A geared joint drive needs its output end closed by a ring that also anchors the drive to its carrier. Datum: drive axis z, positive into the drive.

- The housing ends at z = 1 with a 75 mm spigot and six M2.5 threads on a 70.5 mm circle, the first at 0 degrees.
- Clamp the bearing's outer ring (58.5 to 66 mm diameter, face at z 1, shimmed to stand 0.02 to 0.04 mm proud of the housing until the cap nips it). Stay clear of its inner ring (to 57.5 mm, same face) and of a turning collar, 54 mm, from z 0.2.
- Hold a 50 × 58 × 4 lip seal flush with the outer face, z -4.
- Hold three hardened pins, shank 4 × 4.5 mm with a 0.4 mm chamfer at its end, at 34 mm radius and 90, 210 and 330 degrees, with shoulders on z -4. The carrier pushes on their heads about 2.6 mm outside that face. They take 23 N m, or 43 for a moment at the joint's stop, and one may carry it all.
- The cap enters a 77.6 mm seat; no screw may stand proud of z -4.
- 80 a year.

One pin carrying 43 N m at 34 mm sees 1,265 N. The hole's lead-in and the shank's chamfer leave 3.9 mm of the shank bearing. On 4 × 3.9 mm that is 81 MPa on average, but the push lands 4.75 mm from the middle of that length and tips the pin. At the hole's mouth that makes roughly 81 × (1 + 6 × 4.75 / 3.9) = 670 MPa. 6061-T6 yields in bearing at about 390 MPa and 7075-T6 at about 600, so a hard stop on one pin beds the hole's mouth slightly in either. What counts is the push that the hole bears with its whole length at yield, when the 2.33 mm nearest the mouth resist the push and the other 1.57 mm press the opposite way. In 7075-T6 that is 600 × 4 × (2.33 - 1.57) = 1,800 N, which holds the pin; in 6061-T6 it is only about 1,200 N, so I choose 7075-T6. The ring is turned, then drilled and reamed. The pin holes are 3.99 mm for a press fit and go right through, with a 0.2 mm lead-in.

A 1.5 mm lip over the 75 mm spigot centres the cap. Its face bears at z 1 from 60 mm outward, on the outer ring and the housing. Inside that it is relieved by 0.3 mm, so it can't rub on the inner ring. A 56 mm bore clears the collar and leaves a thin shoulder that stops the seal.

The M2.5 heads are 2.5 mm high and sit in 2.7 mm counterbores, with 2.3 mm of metal under them. The pins fall midway between screws.

The part in FreeCAD (millimetres):

```python
"""Bearing cap."""

import math
import FreeCAD as App
import Part
from FreeCAD import Vector

XR_Z = 1
RING_Z = 4
SEAL_OD = 58
SEAL_WIDE = 4
FACE_Z = -4  # the drive's outer face
CAP_OD, CAP_LIP, CAP_PCD, CAP_BOLTS, CAP_BORE_D, CAP_BORE_DEEP, M25_CLEAR = 77, 1.5, 70.5, 6, 4.8, 2.7, 2.9
HOUSING_FOOT_D = 75
PIN_PRESS = 0.01  # on the diameter: interference of a pin's shank
LOCATING_PIN_SHANK, LOCATING_PIN_RADIUS, LOCATING_PIN_ANGLES = 4, 34, (90, 210, 330)  # pressed into this cap; their heads have play in the carrier, and take the housing's torque


def polar(radius, degrees):
    return radius * math.cos(math.radians(degrees)), radius * math.sin(math.radians(degrees))


def bolt_circle(diameter, count, first=0):
    return [polar(diameter / 2, first + 360 * k / count) for k in range(count)]


def chamfered(points):
    """A closed outline of (diameter, z) or (diameter, z, chamfer) as plain points in the XZ plane."""
    spots, out = [Vector(p[0] / 2, 0, p[1]) for p in points], []
    for k, point in enumerate(points):
        here, sides = spots[k], (spots[k - 1], spots[(k + 1) % len(spots)])
        out += [here + (other - here).normalize() * point[2] for other in sides] if len(point) > 2 else [here]
    return out


def section(points):
    """The half section of a turned piece."""
    outline = chamfered(points)
    return Part.Face(Part.makePolygon(outline + outline[:1]))


def turned(points):
    """A turned piece about the Z axis."""
    return section(points).revolve(Vector(0, 0, 0), Vector(0, 0, 1), 360)


LOCATING_PINS = [polar(LOCATING_PIN_RADIUS, angle) for angle in LOCATING_PIN_ANGLES]
SEAL_TOP = FACE_Z + SEAL_WIDE
CAP_SCREWS = bolt_circle(CAP_PCD, CAP_BOLTS)
BEARING_CAP = [(SEAL_OD, FACE_Z, 0.4), (CAP_OD, FACE_Z, 0.3), (CAP_OD, XR_Z + CAP_LIP), (HOUSING_FOOT_D, XR_Z + CAP_LIP, 0.3), (HOUSING_FOOT_D, XR_Z),
               (SEAL_OD + 2, XR_Z), (SEAL_OD + 2, XR_Z - 0.3), (SEAL_OD - 2, XR_Z - 0.3), (SEAL_OD - 2, SEAL_TOP), (SEAL_OD, SEAL_TOP)]
PIN_LEAD = 0.2


def make_pin_holes(shank, points):
    """Reamed through from the drive's face, with a lead-in."""
    d = shank - PIN_PRESS
    hole = turned([(0, FACE_Z), (d + 2 * PIN_LEAD, FACE_Z), (d, FACE_Z + PIN_LEAD), (d, RING_Z), (0, RING_Z)])
    return [hole.translated(Vector(x, y, 0)) for x, y in points]


def make_screw_holes(points):
    """Counterbored from the drive's face."""
    holes = []
    for x, y in points:
        base = Vector(x, y, FACE_Z)
        holes.append(Part.makeCylinder(M25_CLEAR / 2, RING_Z - FACE_Z, base))
        holes.append(Part.makeCylinder(CAP_BORE_D / 2, CAP_BORE_DEEP, base))
    return holes


cap = turned(BEARING_CAP)
for hole in make_screw_holes(CAP_SCREWS) + make_pin_holes(LOCATING_PIN_SHANK, LOCATING_PINS):
    cap = cap.cut(hole)

result = cap.removeSplitter()
Part.show(result)
```
